The middle housing of a 1.3 kW servo motor holds the stator and sheds its heat, about 123 W, to air at up to 40 °C. Measure from the front joint face, in mm. Angles run anticlockwise as seen from the rear, from the middle of the right side.
1. Length between joint faces: 62.5. Outside within a 130 square.
2. Stator: steel pack 120.2 across (−0.02/+0.09), from 9 to 59. A tab 4 wide stands 0.6 above a 120 circle at 240°. It must hold against 23.3 N m up to 130 °C and stay on the axis.
3. Front cover: spigot 119.94 × 3. Rear cover: spigot 120.44 × 2. Both must run true to the stator's bore.
4. Each cover is held by four M6 screws on a 135 circle, at 30° and every 90°, reaching up to 10 deep. O-rings of 122 bore seal on both faces.
5. Yearly need: 12,000.

Everything outside can be one constant section, so I extrude it in 6063-T6 and saw it to length. A casting would need draft along the bore.

The 120 bore grips the stator with 0.2 of shrink, 0.16 at the least. Aluminium gains 0.0014 a kelvin on steel here, so the grip lasts to about 135 °C. A 118 land stops the pack at 9; a keyway 4.4 wide only clocks it. The wall is 4.5 thick and swells as it shrinks on, so both registers are cut afterwards. The rear one is stepped out to 120.5 to be sure of cleaning up.

Eight lugs stand on the tube, two to each side of the square, each with three fins. Four have grooves 7 deep. The other four carry the screw holes, tapped 12 deep from both ends; their grooves are only 1.8 deep, because deep ones would break into the threads.

The housing does not shed the 123 W by itself. Its outside is about 0.043 m², which in still air at 40 °C gives off some 55 W by convection and radiation together, even with the housing at 130 °C. The other 70 W or so must leave through the front cover, and the housing passes it on through its front joint face, metal to metal. I ask the robot's designer for a metal seat that carries this off at least as well as an aluminium plate 400 square and 20 thick, with both faces in free air. Such a plate has 0.32 m² of face; at 5 W/m²K it sheds 75 W when it is 47 K above the air, at 87 °C. I reckon some 30 K more for the way there through wall, front cover and joints. So the housing settles near 120 °C, where it gives off the other 48 W itself, and stays under 130 °C. The motor has its rating only on a seat as good as this.

The part in build123d (millimetres):

```python
"""Frame. Shrinking swells it, so its two registers are cut afterwards, true to the stator's bore."""

from functools import cache
from build123d import *

LEAD_IN = 0.4
BODY_R = 64.5
BORE_D = 120
SPIGOT_H = 3
BRACKET_SPIGOT_H = 2  # it stays 1.5 clear of the stator's yoke
REAR_REGISTER_D = BORE_D + 0.5  # wider than the frame's bore swells on the stator
FLANGE = 130
BOLT_R = 67.5
BOLT_ANGLE = 30
FRONT_BOSS_END = 25.5
FRAME_Y, FRAME_L, FRAME_TAP = 17.5, 62.5, 12
LUG_IN, LUG_OUT, LUG_ROOT, LUG_CHAMFER = 27.5, 39, 50, 1.2
FIN_T, FIN_GAP, DEEP_GROOVE, SHALLOW_GROOVE = 1.7, 2.7, 7, 1.8
STACK_STOP_D, STATOR_KEYWAY, KEYWAY_ANGLE = 118, (4.4, 0.9), 240  # a shoulder and a keyway for the stator
REGISTER_DEPTH = SPIGOT_H + 0.5
STACK_Y = FRONT_BOSS_END + 1
FROM_FRONT = Rot(180, 0, 0)


def outline(points, plane=Plane.XY):
    """A polygon; a third number rounds that corner."""
    area = sum(a[0] * b[1] - b[0] * a[1] for a, b in zip(points, points[1:] + points[:1]))
    with BuildSketch(plane) as sketch:
        Polygon(*[p[:2] for p in (points if area > 0 else points[::-1])], align=None)
        for x, y, *radius in points:
            if radius:
                fillet(sketch.vertices().sort_by_distance((x, y, 0))[0], radius[0])
    return sketch.sketch


def half_section(points):
    """An outline of (radius, z) to revolve."""
    return outline(points, Plane.XZ)


def lug(side, groove=0.0, grow=0.0):
    """One of the two lugs on top of the housing; side -1 carries a bolt."""
    top, inner, outer = FLANGE / 2, LUG_IN - grow, LUG_OUT + grow
    points = [(inner, LUG_ROOT), (inner, top, 0.5)]
    for k in range(2 if groove else 0):
        x = LUG_IN + FIN_T + k * (FIN_T + FIN_GAP)
        points += [(x, top, 0.5), (x, top - groove, 1), (x + FIN_GAP, top - groove, 1), (x + FIN_GAP, top, 0.5)]
    points += [(outer, top, 0.5 + LUG_CHAMFER), (outer, LUG_ROOT)]
    return [(side * x, *rest) for x, *rest in points]


@cache
def frame_section():
    """The outside of the extruded profile."""
    with BuildSketch() as section:
        Circle(BODY_R)
        with PolarLocations(0, 4):
            add(outline(lug(-1, SHALLOW_GROOVE)))
            add(outline(lug(1, DEEP_GROOVE)))
        roots = [v for v in section.vertices() if abs(Vector(v).length - BODY_R) < 1e-4 and min(abs(v.X), abs(v.Y)) > 1
                 and any(abs(abs(c) - x) < 1e-4 for c in (v.X, v.Y) for x in (LUG_IN, LUG_OUT))]
        fillet(roots, 1)
    return section.sketch


def keyed_round(diameter, width, height):
    """A circle with a key that stands height above the frame's bore."""
    with BuildSketch() as section:
        Circle(diameter / 2)
        with PolarLocations(BORE_D / 2 + height, 1, KEYWAY_ANGLE):
            RectangleRounded(5, width, 0.3, align=(Align.MAX, Align.CENTER))
    return section.sketch


r, land, stop = BORE_D / 2, STACK_STOP_D / 2, STACK_Y - FRAME_Y
rear_r, register = REAR_REGISTER_D / 2, FRAME_L - BRACKET_SPIGOT_H
with BuildPart() as frame:
    extrude(frame_section(), amount=FRAME_L)
    extrude(keyed_round(STACK_STOP_D, *STATOR_KEYWAY), amount=FRAME_L, mode=Mode.SUBTRACT)
    revolve(half_section([(land - 1, 0), (r + 0.3, 0), (r, 0.3), (r, REGISTER_DEPTH), (land - 1, REGISTER_DEPTH)]), Axis.Z, mode=Mode.SUBTRACT)
    revolve(half_section([
        (land - 1, stop), (r, stop), (r, register - LEAD_IN), (rear_r, register), (rear_r, FRAME_L - 0.3),
        (rear_r + 0.3, FRAME_L), (land - 1, FRAME_L)]), Axis.Z, mode=Mode.SUBTRACT)
    with PolarLocations(BOLT_R, 4, BOLT_ANGLE):  # screw ports, tapped M6 from both ends
        with Locations(FROM_FRONT, (0, 0, FRAME_L)):
            CounterBoreHole(2.5, 3, FRAME_TAP, FRAME_L)

result = frame.part
```
